At the tail of a quadcopter, one bracket carries the radio parts. Heights are from the floor of the electronics bay; y runs aft from the aircraft's centre. It stands on two 5 mm posts at (±18.2, 162.7), from the printed socket holder's lugs, which fill the lowest 5 mm of the same posts, up to the deck at 25 mm. An SMA jack sits at y = 180.5, 21.2 mm high, leaning 20° aft so that its antenna clears the battery packs; its flange has two screw holes 12.2 mm apart. A dipole lies crosswise at y = 184, 9.3 mm high, with a soft TPE hub 4 mm thick and 40 mm long, and must go in with its lead attached. A receiver, 12 x 12 x 3 mm, is taped on. Together they weigh under 30 g and see about 5 g outdoors. Yearly need: 1,000.

Under 30 g at 5 g is 1.5 N, so access and assembly shape this bracket more than strength does. It has a sloping shelf, crosswise clips and ribbed bores, which PA12 powder printing makes in one piece without tooling.

The shelf leans with the jack and is 5 mm thick, because a 6.5 mm tapping screw reaches 4.9 mm past the 1.6 mm flange. Below it the body is hollow, with 2.4 mm side walls, for the leads. The front is open, and a 2 mm web between the posts gives the receiver a flat face.

The dipole clips in from below, so its lead needn't be threaded. The slit narrows from 4.6 to 3.2 mm and opens into a 3.7 mm bore that squeezes the 4 mm hub. Ears widen the clip to 6.4 mm on each side.

Both sleeves have three crush ribs to grip their posts, and the deck clamps them from above. Powder printing can miss by about 0.3 mm, on the sleeves and again on the lugs below, so the ribs' bite of 0.04 mm isn't sure, and sleeves drawn only 0.04 mm above the posts could end up 0.56 mm too low and rattle. They are therefore drawn 20.74 mm high, which leaves them at least 0.14 mm above the posts. Before the jack goes in, each mount is tried on its own socket holder, and its top is faced until the sleeves, on their lugs, stand 0.05 to 0.1 mm above the posts for the deck to clamp. A 0.8 mm seam crosses the top behind the jack.

The model, in CadQuery:

```python
"""Tail mount. Drawn where it stands in the aircraft: z = 0 lies 19.2 mm below the floor of the electronics bay (BAY_Z)."""

import math
import cadquery as cq

UP = (True, True, False)
CLAMP_T = 3
ARM_T = 10
BODY_T = 4
BAY_H = 25
CLAMP_Z = 2.2  # the frame's lowest plate stands on screw heads of this height
ARM_Z = CLAMP_Z + CLAMP_T
ARM_TOP = ARM_Z + ARM_T
BAY_Z = ARM_TOP + BODY_T
DECK_Z = BAY_Z + BAY_H
FACING = 0.74  # the mount's top is printed this much above the posts, then faced until 0.05 to 0.1 is left for the deck to clamp
TAIL_POST = (18.2, 162.7)
STANDOFF_D = 5
LUG_H = 5
TAPPING_PILOT = 1.7
SLEEVE_D, SLEEVE_BORE, SLEEVE_MOUTH, CRUSH_RIB, CRUSH = 8.6, 5.3, 0.8, 1.2, 0.04  # three ribs in each sleeve grip its standoff
MOUNT_X, MOUNT_WALL, MOUNT_WEB_Z = 16.5, 2.4, 30.5
MOUNT_Z, MOUNT_TOP = BAY_Z + LUG_H, DECK_Z + FACING
MOUNT_SEAM_Y, MOUNT_SEAM = 187.5, (0.8, 37)
SMA_Y = 180.5
SMA_Z = 40.4
SMA_LEAN = 20
SMA_HOLES = 12.2
SMA_SHELF = 5
MOUNT_SHELF = [(SMA_Y + (SMA_Z - z) / math.tan(math.radians(SMA_LEAN)), z, 0) for z in (38, MOUNT_TOP)]
MOUNT_SIDE = [(165, MOUNT_Z, 0), (189, MOUNT_Z, 2), (194, 28.5, 2), (194, 37.5, 1.5), *MOUNT_SHELF, (165, MOUNT_TOP, 0)]
DIPOLE_Y = 184
DIPOLE_Z = 28.5
DIPOLE_HUB = 4
DIPOLE_SQUEEZE = 0.3
DIPOLE_EAR_X = 20.5
DIPOLE_THROAT, DIPOLE_MOUTH = 3.2, 4.6  # the dipole clips in from below, with its lead on


def outline(corners):
    """A face through corners (x, y, radius)."""
    sketch = cq.Sketch().polygon([corner[:2] for corner in corners + corners[:1]])
    for x, y, radius in corners:
        if radius:
            sketch = sketch.reset().vertices(cq.selectors.NearestToPointSelector((x, y, 0))).fillet(radius)
    return sketch.reset()


def pair(x, y):
    return [(x, y), (-x, y)]


def sleeve_bore(height):
    """The bore of a sleeve on a standoff, with its crush ribs and a lead-in from below."""
    tip = STANDOFF_D / 2 - CRUSH
    ribs = cq.Workplane("XY").polarArray(tip, 90, 360, 3).rect(CRUSH_RIB, CRUSH_RIB).extrude(height)
    return (
        cq.Workplane("XY")
        .circle(SLEEVE_BORE / 2)
        .extrude(height)
        .cut(ribs)
        .union(cq.Workplane("XY").circle(tip).extrude(height))
        .union(cq.Workplane(obj=cq.Solid.makeCone(tip + 0.6, tip - 0.1, SLEEVE_MOUTH)))
    )


lean = math.radians(SMA_LEAN)
SMA_PLACE = cq.Plane(origin=(0, SMA_Y, SMA_Z), xDir=(1, 0, 0), normal=(0, math.sin(lean), math.cos(lean)))

inner = MOUNT_X - MOUNT_WALL
mount = cq.Workplane("YZ").placeSketch(outline(MOUNT_SIDE)).extrude(MOUNT_X, both=True)

# hollow under the shelf that carries the jack
mount = mount.cut(
    cq.Workplane(SMA_PLACE)
    .workplane(offset=-SMA_SHELF)
    .moveTo(0, -8)
    .rect(2 * inner, 2 * (MOUNT_X + 4))
    .extrude(-BAY_H)
)

# open ahead of the shelf, for the receiver
mount = mount.cut(cq.Workplane("XY", origin=(0, 165, MOUNT_Z)).box(2 * inner, 8, BAY_H, centered=UP))

mount = mount.union(
    cq.Workplane("XY", origin=(0, 0, MOUNT_Z))
    .pushPoints(pair(*TAIL_POST))
    .circle(SLEEVE_D / 2)
    .extrude(MOUNT_TOP - MOUNT_Z)
)
mount = mount.union(
    cq.Workplane("XY", origin=(0, TAIL_POST[1] - 1, MOUNT_WEB_Z))
    .box(2 * TAIL_POST[0], 2, MOUNT_TOP - MOUNT_WEB_Z, centered=UP)
)

# ears round the dipole
ear_corners = [(inner, DIPOLE_Y - 11, 0), (MOUNT_X, DIPOLE_Y - 11, 0), (DIPOLE_EAR_X, DIPOLE_Y - 3, 2), (DIPOLE_EAR_X, DIPOLE_Y + 3.5, 1.5), (inner, DIPOLE_Y + 3.5, 0)]
ear = (
    cq.Workplane("XY", origin=(0, 0, MOUNT_Z))
    .placeSketch(outline(ear_corners))
    .extrude(2 * (DIPOLE_Z - MOUNT_Z))
)
mount = mount.union(ear).union(ear.mirror("YZ"))

bore = sleeve_bore(MOUNT_TOP - MOUNT_Z)
for x, y in pair(*TAIL_POST):
    mount = mount.cut(bore.translate((x, y, MOUNT_Z)))

# the seam between the jack's shelf and the tail bar
mount = mount.cut(
    cq.Workplane("XY", origin=(0, MOUNT_SEAM_Y, MOUNT_SEAM[1]))
    .box(2 * MOUNT_X, MOUNT_SEAM[0], BAY_H, centered=UP)
)

mount = mount.cut(
    cq.Workplane("YZ", origin=(0, DIPOLE_Y, DIPOLE_Z))
    .circle((DIPOLE_HUB - DIPOLE_SQUEEZE) / 2)
    .extrude(DIPOLE_EAR_X, both=True)
)
slit = [(DIPOLE_THROAT / 2, DIPOLE_Z), (DIPOLE_THROAT / 2, DIPOLE_Z - 1.8), (DIPOLE_MOUTH / 2, MOUNT_Z)]
mount = mount.cut(
    cq.Workplane("YZ", origin=(0, DIPOLE_Y, 0))
    .polyline(slit + [(-y, z) for y, z in slit[::-1]])
    .close()
    .extrude(DIPOLE_EAR_X, both=True)
)

mount = mount.cut(
    cq.Workplane(SMA_PLACE)
    .workplane(offset=1)
    .circle(2.4)
    .pushPoints(pair(SMA_HOLES / 2, 0))
    .circle(TAPPING_PILOT / 2)
    .pushPoints(pair(inner - 2.2, -0.5))
    .slot2D(7, 3.4, 90)
    .pushPoints([(0, -7.5)])
    .slot2D(5, 1.8, 90)
    .extrude(-SMA_SHELF - 2)
)

result = mount
```
